- Keeps hands and clothing off the hoses that climb beside a mast, and keeps the hoses from swinging out.
- Datum: the mast's middle line and its rear face, y = 0; x right, y forward.
- Mast: 110 wide. Two M5 threads in its rear face at x = −32, 36 apart in height.
- Hoses: a 25 mm conduit centred at x = −102, y = 22, and an 8 mm tube at about x = −65, y = 7. Both run upward and must not be squeezed.
- The front stays open, so that hoses can be laid in later.
- A moving carriage passes in front: from y = 29 on at x = −70 to −78, and from y = 58 on out to x = −126. Otherwise there is free room to x = −150, save for a lug welded to the mast's rear face at x = −33 to −41, whose top is 20 below the lower thread.
- Loads: knocks and a leaning hand.
- 20 a year.

The hoses need cover from behind and from the outside, which is an L. One bend in 3.04 mm aluminium sheet makes it, light and stiff enough for a knock.

A leaning hand sets the thickness. Take 150 N on the outer corner, 81 mm out from where the mast's 10 mm corner rounding begins: in 1.9 mm sheet the 66 mm wide section would see about 306 MPa, and this sheet, 5052-H32, yields at about 160. In 3.04 mm the stress is about 120 MPa.

The long leg is 108. It lies on the mast's rear face from x = −18 and reaches past the hoses to x = −126. The short leg turns forward there by 44, so it ends 6.5 mm beyond the conduit's front. Inside, the conduit has about 9.5 mm of air to the long leg and 8.5 to the short one, so nothing rubs or pinches.

Two 5.5 holes sit in the long leg, 14 mm from its inner edge. The guard is 66 tall, which puts each hole 15 from an end and the lower end 5 above the mast's lug. The bend has an inside radius of 4.5, about one and a half times the thickness, gentle for this sheet and for a hose that touches it. It clears the conduit. The metal is anodised.

The part in CadQuery (millimetres):

```python
"""Lower hose guard, lying on its long leg.

The origin is the bend's outer corner at mid-height, which is x = -126, y = -3.04 from the mast's datum.
Here x runs right, y down the mast and z forward.
"""

import cadquery as cq

T3 = 3.04  # sheet gauge that bears a leaning hand
CLEAR = {4: 4.5, 5: 5.5, 6: 6.6, 8: 9, 10: 11, 12: 13}  # clearance holes
HOSE_GUARDS, HOSE_GUARD_X, HOSE_GUARD_IN, HOSE_GUARD_SIDE, HOSE_GUARD_SCREW_X = [(447, 104), (218, 66)], -126, -18, 44, -32


def angle_section(along, up, t):
    """The corners of a strip bent once, with its outer corner at the origin."""
    return [(0, 0), (along, 0), (along, t), (t, t), (t, up), (0, up)]


def hose_guard_screws(height):
    return (15 - height / 2, height / 2 - 15)


height = HOSE_GUARDS[1][1]
radius = 4.5

guard = (
    cq.Workplane("XZ")
    .polyline(angle_section(HOSE_GUARD_IN - HOSE_GUARD_X, HOSE_GUARD_SIDE, T3))
    .close()
    .extrude(height / 2, both=True)
    .edges(cq.selectors.NearestToPointSelector((T3, 0, T3)))
    .fillet(radius)
    .edges(cq.selectors.NearestToPointSelector((0, 0, 0)))
    .fillet(radius + T3)
)

result = (
    guard.copyWorkplane(cq.Workplane("XY", origin=(0, 0, T3)))
    .pushPoints([(HOSE_GUARD_SCREW_X - HOSE_GUARD_X, v) for v in hose_guard_screws(height)])
    .hole(CLEAR[5])
)
```
